This nut turns a screw's rotation into push: 1000 N both ways, 1500 peak, 4.3 kN jammed, 200 rpm, 10 % duty, greased. Datum: its rear face when closed, forward positive; screw axis X0 Y0.

- Screw: Tr12x3, right-handed.
- Tube, which stops it turning (4.9 N m jammed): bore R13, flats at 12 mm (42°, 138°); half-width 10.6 at Y−10.4, 8.8 at Y−16.7. Below, a rail on each side reaches in to X±7.3, its top at Y−17.15.
- Rod: 20 mm outside, end face at 12, M17x1 inside from 2.8 to 14 deep. A 2 × 16 spring pin at X9.7 locks it, 4 mm into its slot.
- Stops: an 18 mm bored boss behind; a 15.2 mm collar ahead, at 127 after 103 of travel.
- Switches and board fill X−5.1 to 6.9 below Y−11.4. Plungers at Y−15.1 reach X−7, trip at −6.2, flush at −5.1. They stand at 4.9 and 110.3, and must trip at 0 and 100 of travel.

50,000 a year.

Acetal slides well on greased steel and can be moulded with the guide and cam in one piece. Both threads are cut afterwards in one chucking, so that they run true.

The nut is 24 mm long: a 12 mm flange and a 12 mm spigot for the rod. Between the countersinks about seven turns remain, at 1000 / (7 × 49.5) = 2.9 MPa, and 12 in a jam.

The flange follows the tube with 0.15 mm of play. Two skirts reach down the flanks to Y−16.7 and stop it turning at the plungers' height, where any twist would shift the trip point. Between them a tunnel passes over switches and board. The cam's crest at X−5.35 goes 0.85 mm past tripping and stops 0.25 short of flush.

The flange is cored from behind, leaving a hub, rim and spokes, so that no thick lump sinks. Two grooves hold grease.

CAD program (CadQuery, mm):

```python
"""Drive nut. Its rear face lies at Z0 and forward is -Z, opposite to the brief's count.

BOSS_Z, NUT_Z, STOP_Z and GROOVE_Z are stations in the actuator, counted from 16 mm behind the closed nut's rear face.
"""

import math
import cadquery as cq

STROKE = 100  # from switch to switch
OVERRUN = 3  # from each switch to its hard stop: the trip point strays 1.2, and the shorted armature coasts 0.2
PLASTIC_DRAFT = 0.6
TUBE_LEAD_IN = 0.5
BOSS_Z = -13
TAB_ANGLE = 42
TAB_ANGLES = (TAB_ANGLE, 180 - TAB_ANGLE)
TUBE_R, TUBE_BOTTOM, TUBE_FOOT = 15, -21.5, 9.5
TUBE_WALL, FLAT_WALL = 2, 3  # the tube's wall, thicker at the two flats in its bore
TR_LEAD = 3
TR_NUT_BORE = 9
TR_NUT_D = 12.5
TR_FLAT, TR_ANGLE = 1.05, 30  # the floor of the groove
NUT_Z = BOSS_Z - OVERRUN  # its rear face when closed
NUT_L, NUT_PLAY, NUT_BOTTOM = 12, 0.15, -10.4
SPIGOT_D = 17
SPIGOT_L = 12
NUT_MOUTHS = (13, 1.8), (11, 0.9)  # countersinks, across and deep; the front one leaves a face for the stop collar
NUT_HUB_R, NUT_RIM, NUT_SPOKE, NUT_SPOKES = 8, 2.2, 1.6, (-38, *TAB_ANGLES, 90, 200)
GREASE_GROOVES, GREASE_W, GREASE_DEPTH = (-2.8, -6.2), 1.6, 0.8
SKIRT_X, SKIRT_ROOT, SKIRT_BOTTOM = 7.6, 6.9, -16.7  # a skirt on each flank keys it at the plungers' height, within 0.25 at full torque
CAM_AT, CAM_FLAT, CAM_X, CAM_ANGLE = -7.6, 1.2, -5.35, 32  # its crest takes a plunger 0.85 past tripping: 0.35 with all play and scatter against it, flush with all in favour
ROD_PIN, ROD_PIN_R, ROD_PIN_BOSS = (2, 16, 0.2), 9.7, 4.6  # driven through the flange into a slot in the rod's end, it locks and clocks the rod


def slope(angle):
    return math.tan(math.radians(angle))


def polar(radius, angle):
    return radius * math.cos(math.radians(angle)), radius * math.sin(math.radians(angle))


def bearing_to(start, end):
    return math.degrees(math.atan2(end[1] - start[1], end[0] - start[0]))


def level(z):
    return cq.Workplane("XY", origin=(0, 0, z))


FLANK_ANGLE = bearing_to((0, 0), (TUBE_FOOT, TUBE_BOTTOM)) + math.degrees(math.acos(TUBE_R / math.hypot(TUBE_FOOT, TUBE_BOTTOM)))


def flank_x(y, inset=0):
    """Half the tube's width at a height on its flanks."""
    across, up = polar(1, FLANK_ANGLE)
    return (TUBE_R - inset - y * up) / across


def tube_outline(inset, bottom, corner):
    radius = TUBE_R - inset
    x, y = polar(radius, FLANK_ANGLE)
    foot = flank_x(bottom, inset)
    wire = (
        cq.Workplane()
        .moveTo(x, y)
        .threePointArc((0, radius), (-x, y))
        .lineTo(-foot, bottom)
        .lineTo(foot, bottom)
        .close()
        .val()
    )
    return cq.Sketch().face(wire).vertices("<Y").fillet(corner).reset()


def bore_outline(inset, bottom, corner):
    outline = tube_outline(TUBE_WALL + inset, bottom, corner)
    for angle in TAB_ANGLES:  # the bore's two flats
        outline = outline.push([polar(TUBE_R - FLAT_WALL / 2 - inset, angle)]).rect(FLAT_WALL, TUBE_R, angle, mode="s").reset()
    return outline


def turned(*corners):
    """A half section of radii and heights, revolved about Z."""
    return cq.Workplane("XZ").polyline(corners).close().revolve(360, (0, 0, 0), (0, 1, 0))


def thread_groove(floor_r, open_r, z):
    """One turn of the trapezoidal groove, from the +X side at height z."""
    flare = abs(open_r - floor_r) * slope(TR_ANGLE / 2)
    path = cq.Wire.makeHelix(TR_LEAD, TR_LEAD, floor_r, center=cq.Vector(0, 0, z))
    return (
        cq.Workplane("XZ")
        .polyline([(floor_r, z - TR_FLAT / 2), (open_r, z - TR_FLAT / 2 - flare), (open_r, z + TR_FLAT / 2 + flare), (floor_r, z + TR_FLAT / 2)])
        .close()
        .sweep(path, isFrenet=True)
    )


STOP_Z = NUT_Z - NUT_L - SPIGOT_L - STROKE - OVERRUN  # the thread's front end
GROOVE_Z = STOP_Z - TR_LEAD  # the groove passes the +X side here, and at each lead from here


def nut_outline():
    tunnel = cq.Wire.makePolygon(  # passes over the switches and their board
        [
            cq.Vector(-SKIRT_X, NUT_BOTTOM, 0),
            cq.Vector(-SKIRT_X, SKIRT_BOTTOM, 0),
            cq.Vector(SKIRT_X, SKIRT_BOTTOM, 0),
            cq.Vector(SKIRT_ROOT, NUT_BOTTOM, 0),
        ],
        close=True,
    )
    tunnel = tunnel.fillet2D(0.5, [v for v in tunnel.Vertices() if v.Y > NUT_BOTTOM - 0.1])
    return bore_outline(NUT_PLAY, SKIRT_BOTTOM, 0.5).face(tunnel, mode="s").reset()


def nut_lead_in():
    """What a chamfer takes from the flange's front edge."""
    length = TUBE_LEAD_IN / slope(20)
    core = level(length - NUT_L).placeSketch(bore_outline(NUT_PLAY, TUBE_BOTTOM, 1)).extrude(-length, taper=20)
    return level(-NUT_L).circle(-TUBE_BOTTOM).extrude(length).cut(core)


def grease_groove(z):
    """A groove over the top of the nut that runs out on its flanks."""
    floor = TUBE_R - TUBE_WALL - NUT_PLAY - GREASE_DEPTH
    core = level(z).center(0, -TUBE_R / 2).slot2D(TUBE_R + 2 * floor, 2 * floor, 90).extrude(GREASE_W, both=True)
    return (
        level(z)
        .center(0, (TUBE_R + NUT_BOTTOM) / 2)
        .rect(2 * TUBE_R, TUBE_R - NUT_BOTTOM)
        .extrude(GREASE_W / 2, both=True)
        .cut(core)
    )


def nut_cam():
    crest = CAM_FLAT / 2
    foot = crest + (CAM_X + SKIRT_X + 0.1) / slope(CAM_ANGLE)
    return (
        cq.Workplane("XZ", origin=(0, SKIRT_BOTTOM + 0.2, 0))
        .polyline([
            (-SKIRT_X - 0.5, CAM_AT - foot),
            (-SKIRT_X - 0.1, CAM_AT - foot),
            (CAM_X, CAM_AT - crest),
            (CAM_X, CAM_AT + crest),
            (-SKIRT_X - 0.1, CAM_AT + foot),
            (-SKIRT_X - 0.5, CAM_AT + foot),
        ])
        .close()
        .extrude(SKIRT_BOTTOM - NUT_BOTTOM - 0.5)
    )


def nut_coring():
    outline = bore_outline(NUT_PLAY + NUT_RIM, NUT_BOTTOM - 0.8, 0.3).circle(NUT_HUB_R, mode="s")
    outline = outline.push([(TUBE_R / 2, 0)]).rect(TUBE_R, ROD_PIN_BOSS, mode="s").reset()
    for angle in NUT_SPOKES:
        outline = outline.push([polar(TUBE_R / 2, angle)]).rect(TUBE_R, NUT_SPOKE, angle, mode="s").reset()
    return cq.Workplane().placeSketch(outline).extrude(CAM_AT, taper=PLASTIC_DRAFT)


NUT_GROOVE_Z = (GROOVE_Z - NUT_Z + TR_LEAD / 2) % TR_LEAD - TR_LEAD * math.ceil((NUT_L + SPIGOT_L) / TR_LEAD + 1)

bore, end, (rear, front) = TR_NUT_BORE / 2 - 0.05, -NUT_L - SPIGOT_L, NUT_MOUTHS

# the mould parts at the cam's crest
nut = level(CAM_AT).placeSketch(nut_outline()).extrude(-CAM_AT, taper=PLASTIC_DRAFT)
nut = nut.union(level(CAM_AT).placeSketch(nut_outline()).extrude(-NUT_L - CAM_AT, taper=PLASTIC_DRAFT))
nut = nut.union(nut_cam())
nut = nut.cut(nut_lead_in())
nut = nut.union(level(-NUT_L).circle(SPIGOT_D / 2).extrude(-SPIGOT_L).faces("<Z").chamfer(0.7))
nut = nut.cut(nut_coring())  # cored from the rear
for z in GREASE_GROOVES:
    nut = nut.cut(grease_groove(z))
nut = nut.cut(cq.Workplane().center(ROD_PIN_R, 0).circle(ROD_PIN[0] / 2).extrude(-NUT_L))
nut = nut.cut(turned((0, 0), (rear[0] / 2, 0), (bore, -rear[1]), (bore, end + front[1]), (front[0] / 2, end), (0, end)))
nut = nut.cut(cq.Workplane().circle(TR_NUT_BORE / 2).extrude(end))

groove = thread_groove(TR_NUT_D / 2, TR_NUT_BORE / 2 - 0.5, NUT_GROOVE_Z).val()
turns = [groove.translate(cq.Vector(0, 0, k * TR_LEAD)) for k in range(math.ceil(-NUT_GROOVE_Z / TR_LEAD))]
nut = nut.cut(cq.Workplane().newObject(turns))

result = nut
```
